A cable chain follows each vertical arm of a take-out robot, and this part holds the chain's moving end beside the arm. Take the middle of the chain's end as datum. The chain, 40 mm wide, rises from there; its end link is 30 mm long and has two M4 screws 15 mm up and 20 mm apart. The arm's side lies in the same plane as the chain's back, but begins 31 mm further back. It has two M4 threads 72 mm back, 20 and 70 mm down, where its wall is thick. Hoses and leads leave the chain downward and enter a hole in the arm's front, 47 mm down on one arm and 75 mm on the other; they must not tug at the chain's end. Chain and hoses weigh about 1 kg and are accelerated at 6 m/s². 600 a year.

Everything lies in one plane, so this is a flat plate, laser-cut from 3 mm DC01 and zinc plated. The load is 1 kg x (9.8 + 6) = 16 N at 72 mm from the arm's screws, about 1.1 N m. Over their 50 mm spacing that is 23 N on each, which is little for M4.

The upper part is as wide as the chain, 40 mm, and runs 32 mm up, so it backs the whole end link. From there the outline slants back and down to the arm's threads, and ends 6 mm behind the middles of the holes. The slanted edges leave out the corners that carry nothing.

Below the chain's end is a column of four 3.5 mm holes, 9 mm apart. The hoses are laced to them before they bend into the arm, so their pull ends at the plate.

CAD program (CadQuery, mm):

```python
"""Chain fin. Holds a vertical chain's moving end on the arm. x back from the chain's middle, y up from its end."""

import cadquery as cq


def grid(xs, ys):
    return [(x, y) for x in xs for y in ys]


def pair(half, middle=0):
    return (middle - half, middle + half)


def row(first, pitch, count):
    return [first + k * pitch for k in range(count)]


CLEAR = {3: 3.4, 4: 4.5, 5: 5.5, 6: 6.6, 8: 9, 10: 11, 16: 18}  # ISO 273 medium
GUIDE_15_HEIGHT = 28
GUIDE_SEAT = 1  # size 15 rails and their blocks lie in milled seats of that depth, against a shoulder
BRACKET_T = 3
CROSS_Y = 130
PLATE_T = 12
PLATE_BACK = CROSS_Y - GUIDE_15_HEIGHT + GUIDE_SEAT
PLATE_FRONT = PLATE_BACK - PLATE_T
ARM_D = 45
ARM_RAIL_WALL = 8
ARM_Y = PLATE_FRONT + GUIDE_SEAT - GUIDE_15_HEIGHT - ARM_D / 2
ARM_SPINE = ARM_D / 2 - ARM_RAIL_WALL / 2
FIN_SCREWS = (-20, -70)
FIN_HOLES = grid([-8], row(-6, -9, 4))
CHAIN_W, CHAIN_PITCH = 40, 30
LIFT_CHAIN_Y = -12


def chain_holes():
    """The two screws of an end link: from the chain's end, and across."""
    return grid([CHAIN_PITCH / 2], pair(CHAIN_W / 4))


def slab(corners, thickness):
    """An outline through the corners (x, y, radius), extruded up from the XY plane."""
    body = cq.Workplane("XY").polyline([(x, y) for x, y, _ in corners]).close().extrude(thickness)
    for x, y, radius in corners:
        body = body.edges(cq.selectors.NearestToPointSelector((x, y, thickness / 2))).fillet(radius)
    return body


spine = ARM_Y + ARM_SPINE - LIFT_CHAIN_Y
fin = slab([(-CHAIN_W / 2, 32, 4), (-CHAIN_W / 2, -50, 10), (spine - 20, -82, 10), (spine + 6, -82, 3), (spine + 6, -8, 3), (CHAIN_W / 2, 32, 4)], BRACKET_T)
fin = (
    fin.faces(">Z").workplane(origin=(0, 0, BRACKET_T))
    .pushPoints(grid([spine], FIN_SCREWS)).hole(CLEAR[4])
    .pushPoints(FIN_HOLES).hole(3.5)  # for lacing the hoses
    .pushPoints([(across, along) for along, across in chain_holes()]).hole(CLEAR[4])
)

result = fin
```
